A small circuit board with a home switch travels under the plate of a sliding carriage and needs a protective holder. Positions are from the plate's centre (x, y) and its underside.

- Plate: an M3 thread at (8, -80), and a blind hole 3.3 in diameter and 2.5 deep at (-10, -45).
- Board: x -11 to 12.5, y -82.5 to -47.5, with its lower face 4.2 below the plate. Two corners are cut away: where x is above 3.8 and y below -75.5, for the housing's screw, and where x is above -1.5 and y above -55, for the inner lead. Its parts hang up to 5.8 lower. Two 2.2 x 6.5 tapping screws at (-8, -68) and (9, -71) go down through it.
- The switch's lever looks out towards -x, at y -62 to -48.
- One socket opens outwards, to -y, at x -10.7 to 3.3. The other opens towards the carriage, at x -3 to 11 with its mouth at y -56, and a finger must reach its plug from below.
- The outer lead must be tied against pulling.
- The carriage's side is at y -41.5.
- 400 a year, indoors.

Three sides and part of the floor must be open, with bosses, a peg and a tie eye on the same piece. All of these can be drawn straight up or down, so a mould would need no slides, only draft on the walls. But even a plain mould would have to be paid for by 400 pieces a year. Sintered PA12 makes it in one go, without tools.

The housing is 28 x 42 mm and 13 deep, with a floor of 2 mm, and ends 1.5 mm short of the carriage. Its floor leaves 1 mm under the board's parts. Two bosses, 5.5 in diameter with 1.8 mm holes, hold the board at its height, with 0.3 mm of play round its edge.

One M3 screw in a sunk seat holds the housing to the plate. A 3 mm peg, 2 high, enters the blind hole and stops it turning. The side towards the carriage is cut away over 15 mm, floor included, so a finger can reach the plug. Beside the outer socket an eye with a 2 x 3.4 slot takes the cable tie.

CAD program (CadQuery, mm):

```python
"""Switch housing. It hangs under the plate, which is z = 0. The switch looks out to -x, one socket outward to -y, and the other towards the carriage. The constants that end in _Z are heights above the bench, where the plate's underside is at 60."""

import cadquery as cq

HEADER_H = 6
PLATE_Z = 60
WAY_X = 4
WAY_W = 15
HOUSING_X, HOUSING_Y, HOUSING_Z, HOUSING_WALL, HOUSING_R = (-13, 15), (-85, -43), 47, 2, 3
HOUSING_SCREW, HOUSING_SEAT = (8, -80), 3
HOUSING_PEG = (-10, -45)
PEG_D = 3
PEG_H = 2
EYE_L, EYE_W, EYE_T, EYE_SLOT = 4.5, 7, 3, (2, 3.4)  # the outer lead is tied here
BOARD_T = 1.6
BOARD_PLAY = 0.3
HOME_BOARD_X, HOME_BOARD_Y, HOME_BOARD_Z = (-11, 12.5), (-82.5, -47.5), 57.4  # its parts hang from it
BOARD_NOTCH = (3.8, -75.5)
BOARD_SCREWS = ((-8, -68), (9, -71))
BOARD_SCREW_L = 6.5
BOSS_D = 5.5
BOSS_HOLE = 1.8
HARNESS_SOCKET_AT = (WAY_X, -62)
SWITCH_AT = (-6.5, -55)
SWITCH_L = 12.8
CLEAR = {3: 3.4, 4: 4.5, 5: 5.5}


def between(a0, a1, b0, b1, z=0):
    """A rectangle from a0 to a1 and from b0 to b1, at height z."""
    return cq.Workplane("XY", origin=((a0 + a1) / 2, (b0 + b1) / 2, z)).rect(abs(a1 - a0), abs(b1 - b0))


PARTS_Z = HOME_BOARD_Z - BOARD_T

(front, back), (outer, inner), deep = HOUSING_X, HOUSING_Y, PLATE_Z - HOUSING_Z
room = deep - HOUSING_WALL
left, right, end = HOME_BOARD_X[0] - BOARD_PLAY, HOME_BOARD_X[1] + BOARD_PLAY, HOME_BOARD_Y[1] + BOARD_PLAY

housing = (
    between(front, back, outer, inner)
    .extrude(-deep)
    .edges("|Z and >X")
    .fillet(HOUSING_R)
    .cut(between(left, right, BOARD_NOTCH[1] - BOARD_PLAY, end).extrude(-room))
    .cut(between(left, BOARD_NOTCH[0] + BOARD_PLAY, outer, end).extrude(-room))
    .cut(between(front, left, SWITCH_AT[1] - SWITCH_L / 2 - 1, end).extrude(-room))
)

# a finger reaches the plug from below
housing = housing.cut(
    between(WAY_X - WAY_W / 2, WAY_X + WAY_W / 2, HARNESS_SOCKET_AT[1] + HEADER_H, inner).extrude(-deep)
)

bosses = (
    cq.Workplane("XY", origin=(0, 0, -room))
    .pushPoints(BOARD_SCREWS)
    .circle(BOSS_D / 2)
    .extrude(PARTS_Z - HOUSING_Z - HOUSING_WALL)
)
housing = (
    housing.union(bosses)
    .copyWorkplane(cq.Workplane("XY", origin=(0, 0, PARTS_Z - PLATE_Z)))
    .pushPoints(BOARD_SCREWS)
    .hole(BOSS_HOLE, BOARD_SCREW_L)
)

eye = (
    between(front - EYE_L, front, outer, outer + EYE_W, -deep)
    .extrude(EYE_T)
    .cut(
        cq.Workplane("XY", origin=(front - EYE_SLOT[0] / 2, outer + EYE_W / 2, -deep))
        .rect(*EYE_SLOT)
        .extrude(EYE_T)
    )
)
housing = (
    housing.union(eye)
    .copyWorkplane(cq.Workplane(cq.Plane((*HOUSING_SCREW, -deep), (1, 0, 0), (0, 0, -1))))
    .pushPoints([(0, 0)])
    .cboreHole(CLEAR[3], 6, HOUSING_SEAT, deep)
)

peg = (
    cq.Workplane("XY")
    .pushPoints([HOUSING_PEG])
    .circle(PEG_D / 2)
    .extrude(PEG_H)
    .faces(">Z")
    .edges()
    .chamfer(0.4)
)

result = housing.union(peg)
```
